A camera lift's arm, 39.8 mm wide, swings on a pair of short pins at each end. One pin should serve all four places; distances are from the arm's middle plane.

- Arm: flanged plastic bushes, bore 8.06 mm, from 13.4 to 20.9 mm out. Between them the arm is hollow, and a cable needs the middle 8 mm to either side.
- Lower end: fixed side plates from 21 to 26 mm, bore 7.97 mm, open to the outside.
- Upper end: a carrier whose flanks run from 21 to 26 mm, bore 8.03 mm, with a recess 12.5 mm wide and 1.5 mm deep on the outside. A flat plate covers it.
- Load: up to 2.2 kN across a lower pin, less on an upper one.
- Sewage, washed down daily. 800 a year.

Short pins from each side leave the middle of the arm free for its cable, where a through-pin would cross it. They are turned from 316 bar, which stands sewage.

The 8 mm shank is 15 mm long. It presses into the lower plates' 7.97 mm bores, slides into the carrier's and runs in the bushes. The head, 12 mm across and 1.5 mm thick, fills the carrier's recess flush, so the cover plate shuts the pin in.

The lower pins have no cover, so a groove near the tip takes a 6 mm E-clip just inside the bush, as a second hold behind the press fit. In the upper places the groove stays empty, which costs less than a second kind of pin.

The bush's flange lies outside the arm and carries none of the load. From the plate's inner face to the middle of the bush's barrel, which ends at 19.9 mm, is 4.35 mm. So 2.2 kN bends the shank with 9.6 N m, or 190 MPa, just under the 205 MPa or so at which 316 yields.

The model, in FreeCAD:

```python
"""Arm pin. Runs in the arm's bush. The lower pair is pressed into the fixed side plates and clipped, the upper is shut in by the cover plates.

z = 0 is the underside of the head, 26 mm from the arm's middle plane at the lower end and 24.5 mm at the upper; +z points outward.
"""

import FreeCAD as App
import Part
from FreeCAD import Vector
from math import dist

LEAD_IN = 0.4
PIN_CLIP = (6, 12, 0.7)
PIVOT_D = 8
PIN_HEAD, PIN_L, PIN_GRIP = 1.5, 15, 12.9


def turned(*corners):
    """Revolves a half section (r, z) about z; a third number chamfers that corner."""
    points = []
    for before, here, after in zip(corners[-1:] + corners[:-1], corners, corners[1:] + corners[:1]):
        corner = Vector(here[0], 0, here[1])
        if len(here) == 3:
            for other in (before, after):
                along = Vector(other[0], 0, other[1]) - corner
                points.append(corner + along * (here[2] / dist(here[:2], other[:2])))
        else:
            points.append(corner)
    section = Part.Face(Part.makePolygon(points + points[:1]))
    body = section.revolve(Vector(0, 0, 0), Vector(0, 0, 1), 360)
    return Part.makeSolid(body.Shells[0])


def clip_groove(r, z, clip):
    """Corners of the groove for an E-clip that lies from z upward."""
    floor, low, high = clip[0] / 2, z - 0.05, z + clip[2]
    return (r, low), (floor, low), (floor, high), (r, high)


r = PIVOT_D / 2
part = turned((0, -PIN_L), (r, -PIN_L, LEAD_IN), *clip_groove(r, -PIN_GRIP - PIN_CLIP[2], PIN_CLIP), (r, 0), (6, 0), (6, PIN_HEAD, 0.4), (0, PIN_HEAD))

result = part
Part.show(result)
```
